A spraying multirotor carries its plastic tank between bare 18 mm carbon tubes, four legs at the sides and two cross bars under the funnel, and each tube needs a pad so that the tank neither rattles nor chafes. The tank's flat faces lie 12.8 mm from the tubes' axes, and the legs offer 101 mm of free length, from the socket at the top down to the jaw that holds the cross bar. When the full tank lands at 2 g, each cross bar's pad is pressed with about 130 N; spray mix runs over all of them, the tank must still slide out by hand, and 900 pads are used a year.

Between tube and tank there is a gap of 12.8 - 9 = 3.8 mm. A foam sleeve fills it and takes up the tank's moulding tolerance, which a hard saddle would not.

The pad is a length of extruded foam tube, 28 mm outside. Its radius of 14 mm is squeezed by 1.2 mm against the tank, enough to hold it without play and little enough to let it slide. The 17.4 mm bore is 0.6 mm under the tube's size, so the pad grips by itself and needs no glue.

At 100 mm long it leaves 1 mm of a leg's free length. A pad of 104 mm would be 3 mm too long, and its lower end would run into the cross bar's jaw. The squeezed strip is about 11 mm wide, so on 100 mm 130 N gives roughly 0.12 MPa; how far the foam sinks is to be tested. One length fits legs and cross bars, and a saw is the only tool it needs.

The model, in CadQuery:

```python
"""Tank pad."""

import cadquery as cq

PAD_D = 28
PAD_LONG = 100  # a leg has 101 free, from its socket to the cross bar's jaw
FOAM_BORE = 17.4

result = cq.Workplane("XY").circle(PAD_D / 2).circle(FOAM_BORE / 2).extrude(PAD_LONG)
```
